This hidden part gives a compass bezel its drag, by pressing it upward against a fixed rim. It lies on a flat plastic floor, the datum, round a foot of 15.1 mm radius. The bezel's flat underside is 1.3 mm above the floor, between radii 15.4 and 17.6, and can be pushed down to 1.0 by a thumb. The push should be about 6 N, and stay between 4 and 8 N when the 1.3 mm varies by 0.2. The bezel turns over it without end, with no lubricant, in damp and from -20 to +50 °C. A compass needle swings about 7 mm above the floor, so the part must not attract it. 100,000 a year.

A soft rate is what keeps the force steady, and 1.3 mm of height leaves no room for a coil. A wave washer suits: three waves in strip 0.35 thick, 2.0 high when free. Fitted, it is squeezed 0.7 mm; at an estimated 8.6 N/mm that gives 6 N, and 0.2 mm of scatter moves it by 1.7 N. At 1.0 mm it is still far from flat.

Phosphor bronze is springy, resists damp and does not pull a needle. The ring runs from 15.4 to 17.5 in radius, so it clears the foot by 0.3 and stays under the bezel's face.

It is blanked from hard strip, then waved in a die. Hard strip springs back from a gentle wave, so the form is even slopes between tight crests, on which the die can bottom. Tumbling takes off the burrs.

CAD program (CadQuery, mm):

```python
"""Friction ring."""

import math

import cadquery as cq

FLOOR_T = 1.5
LEDGE_T = 1
CAPSULE_Z = 3.8
SPRING_OD, SPRING_ID, SPRING_T, WAVES = 35, 30.8, 0.35, 3
CREST_ANGLE = 0.7  # each crest is a tight bend, over this angle either side, since hard strip springs back flat from a gentle wave
SPRING_PRELOAD = 0.7  # how far it is squeezed when fitted; it is drawn at its free height, standing on z = 0
BEZEL_Z = CAPSULE_Z - LEDGE_T
SPRING_H = BEZEL_Z - FLOOR_T + SPRING_PRELOAD


def waves(inner, outer):
    """The underside of the friction ring, between two diameters: even slopes between round crests."""
    rise, step = SPRING_H - SPRING_T, 180 / WAVES
    near = [CREST_ANGLE * 2 ** k for k in range(6)]
    flank = [(0, 0)] + [(a, rise * (a - CREST_ANGLE / 2) / (step - CREST_ANGLE)) for a in near + [step - a for a in near[::-1]]]
    heights = {k * step + a: z if k % 2 else rise - z for k in range(2 * WAVES) for a, z in flank}
    rims = [
        cq.Edge.makeSpline(
            [cq.Vector(d / 2 * math.cos(math.radians(a)), d / 2 * math.sin(math.radians(a)), z) for a, z in heights.items()],
            periodic=True,
            parameters=[*heights, 360],
        )
        for d in (inner, outer)
    ]
    return cq.Face.makeRuledSurface(*rims)


ring = cq.Solid.extrudeLinear(waves(SPRING_ID, SPRING_OD), cq.Vector(0, 0, SPRING_T))

result = cq.Workplane(obj=ring)
```
